House a motor controller that hangs under a drone's rotor, and cool it: it sheds about 15 W in rain and downwash. From the centre of the open top, the board measures 95 x 39 x 1.6 mm, with corners of 4 mm radius and 3.2 mm holes at x ±43, y ±15.5. Parts on it stand 12.5 mm high. Its underside carries live copper except at the corners, and lies on a 1 mm insulating pad that wants 0.2 mm of squeeze. Three leads enter at each end through a rubber seal 24 mm wide and 14 mm deep. Four M3 posts above, at x = -26 and 17, y ±25, carry the unit, with a flat lid between. Silicone seals the lid and the rubber seals in their places; thread lock seals the board's M3 screws. 400 a year.

Heat must pass from the board's underside into metal, so I make a pan of 6061. Milling suits 400 a year; a die-casting tool would not pay.

The pan is 100 x 44 x 20 mm with 2 mm walls. Four corner bosses stand 0.8 mm above the floor. The board is screwed to them at its bare corners, which keeps live copper off the metal and would squeeze the brief's 1 mm pad by 0.2 mm there. The middle would miss that squeeze: even a soft pad, at 0.025 MPa over 3,480 mm², pushes with 87 N, which would bow a free 1.6 mm board by 2.7 mm over the 86 mm between its screws, so the board would rise nearly the whole 0.2 mm. I therefore ask the controller's designer to replace the pad by an insulating silicone gap filler of 3 W/mK: about 3 ml, spread on the floor clear of the bosses. The board is screwed down while the filler is wet; it cures in the 0.8 mm gap and needs no lasting pressure. Evenly spread, the 15 W cost about 1 K across it. Above the board 13.6 mm remain for parts of 12.5 mm.

The floor is 4 mm thick. Five grooves, 2.5 mm deep, form cooling fins below and leave 1.5 mm of floor.

Each end has a 24 x 14 mm notch, open at the top, so the leads are laid in with their seal before the lid closes. Full-height ears take long screws up into the posts, which clamp pan and lid together.

CAD program (build123d, mm):

```python
"""Controller housing. A finned pan, open at z = 0. The board touches it only with its bare corners, on four bosses; the rest lies on a gap filler that cures in place."""

from build123d import *

CLEAR = {3: 3.4, 4: 4.5, 5: 5.5}
POD_POSTS = [(x, sy * 25) for x in (-26, 17) for sy in (-1, 1)]
ESC_L, ESC_W, ESC_H, ESC_WALL, ESC_DEPTH, ESC_FIN, ESC_EAR, ESC_CORNER = 100, 44, 20, 2, 16, 2.5, 4.5, 6
ESC_GROOVES, ESC_GROOVE_W, EAR_FILLET = (-9.8, -4.9, 0, 4.9, 9.8), 3.4, 2.8
ESC_HOLES, ESC_BOSS, BOSS_FILLET = [(sx * 43, sy * 15.5) for sx in (-1, 1) for sy in (-1, 1)], 3.2, 2.5
ESC_GAP = 0.8                                 # under the board, for the insulating gap filler
ESC_BOARD_Z = ESC_GAP - ESC_DEPTH             # leaves 13.6 over the board for cans of 12.5
SEAL_W = 24
SEAL_H = 14
UP = (Align.CENTER, Align.CENTER, Align.MIN)
DOWN = (Align.CENTER, Align.CENTER, Align.MAX)


def esc_outline():
    with BuildSketch() as sketch:
        RectangleRounded(ESC_L, ESC_W, ESC_CORNER)
        with Locations(*[(x, 0) for x, y in POD_POSTS if y > 0]):
            SlotCenterToCenter(2 * POD_POSTS[1][1], 2 * ESC_EAR, rotation=90)
        fillet([v for v in sketch.vertices() if abs(abs(v.Y) - ESC_W / 2) < 0.01 and abs(v.X) < ESC_L / 2 - ESC_CORNER - 1], EAR_FILLET)
        with Locations(*POD_POSTS):
            Circle(CLEAR[3] / 2, mode=Mode.SUBTRACT)
    return sketch.sketch


def esc_room(play=0):
    with BuildSketch() as sketch:
        RectangleRounded(ESC_L - 2 * (ESC_WALL + play), ESC_W - 2 * (ESC_WALL + play), ESC_CORNER - ESC_WALL - play)
    return sketch.sketch


def esc_bed(play=0):
    """The floor of the housing between its four corner bosses."""
    boss, reach = ESC_BOSS + play, 10
    with BuildSketch() as sketch:
        add(esc_room(play))
        with GridLocations(2 * (ESC_HOLES[-1][0] + reach), 2 * (ESC_HOLES[-1][1] + reach), 2, 2):
            RectangleRounded(2 * (reach + boss), 2 * (reach + boss), boss, mode=Mode.SUBTRACT)
        fillet([*sketch.vertices().group_by(Axis.X)[0], *sketch.vertices().group_by(Axis.X)[-1], *sketch.vertices().group_by(Axis.Y)[0], *sketch.vertices().group_by(Axis.Y)[-1]], BOSS_FILLET - play)
    return sketch.sketch


with BuildPart() as part:
    extrude(esc_outline(), -ESC_H)
    extrude(esc_room(), ESC_BOARD_Z, mode=Mode.SUBTRACT)
    extrude(esc_bed(), -ESC_DEPTH, mode=Mode.SUBTRACT)
    Box(2 * ESC_L, SEAL_W, SEAL_H, align=DOWN, mode=Mode.SUBTRACT)
    with Locations(*[(0, y, -ESC_H) for y in ESC_GROOVES]):
        Box(2 * ESC_L, ESC_GROOVE_W, ESC_FIN, align=UP, mode=Mode.SUBTRACT)
    with Locations(*[(x, y, ESC_BOARD_Z) for x, y in ESC_HOLES]):
        Cylinder(1.5, ESC_H, align=DOWN, mode=Mode.SUBTRACT)

result = part.part
```
